An emergency stop station hangs on the side wall of a rover, and this part carries it. People will slap the button in a hurry: count on 150 N straight down.

Take the wall's outer face and the line through its two M4 threads as datum. The threads are 40 mm apart, level. The station is a box 68 mm square and 53 mm high. Its underside lies 47.5 mm below the threads, with its middle 40 mm from the wall, and has two M4 threads 54 mm apart, parallel to the wall. The station's lead leaves the wall midway between the threads, 31.5 mm below them, through a rubber grommet with an 11 mm flange.

Outdoors, with sand. Yearly need: 2.

The slap of 150 N acts 40 mm from the wall, so the piece must carry 6 N m round a corner. One angle of 3 mm sheet, 66 mm wide, does that: 6,000 N mm / 99 mm³ = 61 MPa at the bend, well below the yield of 5052-H32. This alloy also bends without cracking and needs no paint outdoors.

The shelf reaches 70 mm out and lies under nearly the whole box. Its two 4.5 mm holes take screws from below. The back rises 56 mm, past the wall's threads, so their height works as the lever. The bend is round outside, so the back bears on the wall only from 44.5 mm below the threads: 6,000 N mm / 44.5 mm = 135 N of pull, which the two screws share. Their heads lie behind the box, in a gap of 3 mm, so they must be button heads (2.2 mm high), driven before the station goes on.

A 13 mm hole lets the grommet's flange sit on the wall. The inner bend radius is 3 mm, so the bend ends 6 mm from the wall, just where the box begins. The part is laser-cut flat, with one bend.

The model, in build123d:

```python
"""Stop bracket. x = 0 is the wall's outer face, y = 0 lies midway between its threads, and z = 0 is the shelf's underside, 50.5 below the threads."""

from build123d import *

CLEAR = {2.5: 2.9, 3: 3.4, 4: 4.5, 5: 5.5}  # clearance holes, ISO 273 medium
BODY_W = 244
BELLY = 168.5
SHELL_TOP = 353.5
SKIN = 1.5
FRAME_T = 8
FOAM_GAP = 2
FRAME_Z, TOP_RIM_Z = BELLY + SKIN, SHELL_TOP - FOAM_GAP - FRAME_T
SEAM_Z = (FRAME_Z + FRAME_T / 2, TOP_RIM_Z + FRAME_T / 2)  # heights on the rover of the two rows of screws in its wall; the bracket hangs on the upper
STOP_BOX = 68
STOP_FIX = 54
STOP_X = 162
STOP_Z = 300
STOP_ENTRY_Z = 316
STOP_BRACKET_W = 66
STOP_BRACKET_H = 56
STOP_BRACKET_T = 3
STOP_BOLT_Y = 20
GROMMET = (8, 11, 1.5)
BRACKET_T = 2
HIGH = (Align.CENTER, Align.CENTER, Align.MAX)


def ear_screws(at, apart):
    return [(at[0], at[1] + end * apart / 2) for end in (1, -1)]


def level(z):
    return Plane.XY.offset(z)


def holes(d, depth, at, face, mouth=0):
    """Holes from a face into the piece; mouth: the diameter of their countersink."""
    with Locations(face):
        with Locations(*at):
            Cylinder(d / 2, depth, align=HIGH, mode=Mode.SUBTRACT)
            if mouth:
                Cone(d / 2, mouth / 2, (mouth - d) / 2, align=HIGH, mode=Mode.SUBTRACT)


def holes_along(d, depth, at, way):
    """Holes from points in space, all drilled the same way."""
    for point in at:
        holes(d, depth, [(0, 0)], Plane(point, z_dir=-Vector(way)))


def bent_strip(plane, thick, radius, *points):
    """Sketch of a bent sheet's section, from the corner points of its mid-line."""
    with BuildLine() as mid:
        FilletPolyline(*points, radius=radius + thick / 2)
    line, left, right = mid.wire(), [], []
    for edge in line.order_edges():
        for side, edges in ((1, left), (-1, right)):
            spots = [edge @ u + (edge % u).cross(Vector(0, 0, side * thick / 2)) for u in (0, 0.5, 1)]
            edges.append(Edge.make_line(spots[0], spots[2]) if edge.geom_type == GeomType.LINE else Edge.make_three_point_arc(*spots))
    ends = [Edge.make_line(left[0] @ 0, right[0] @ 0), Edge.make_line(left[-1] @ 1, right[-1] @ 1)]
    return plane * Face(Wire(left + right + ends))


def angle_line(reach, height, thick=BRACKET_T):
    """Sheet angle: its heel lies on the y axis, the shelf runs along +x and the back rises along +z."""
    return [(thick / 2, height), (thick / 2, thick / 2), (reach, thick / 2)]


STOP_REACH, STOP_HEEL_Z = STOP_X - BODY_W / 2, STOP_Z - STOP_BRACKET_T
STOP_BRACKET_LINE = angle_line(STOP_REACH + STOP_BOX / 2 - 4, STOP_BRACKET_H, STOP_BRACKET_T)

with BuildPart() as bracket:
    extrude(bent_strip(Plane.XZ, STOP_BRACKET_T, STOP_BRACKET_T, *STOP_BRACKET_LINE), STOP_BRACKET_W / 2, both=True)
    holes(CLEAR[4], STOP_BRACKET_T, ear_screws((STOP_REACH, 0), STOP_FIX), level(STOP_BRACKET_T))
    holes_along(CLEAR[4], STOP_BRACKET_T, [(0, end * STOP_BOLT_Y, SEAM_Z[1] - STOP_HEEL_Z) for end in (1, -1)], (1, 0, 0))
    holes_along(GROMMET[1] + 2, STOP_BRACKET_T, [(0, 0, STOP_ENTRY_Z - STOP_HEEL_Z)], (1, 0, 0))

result = bracket.part
```
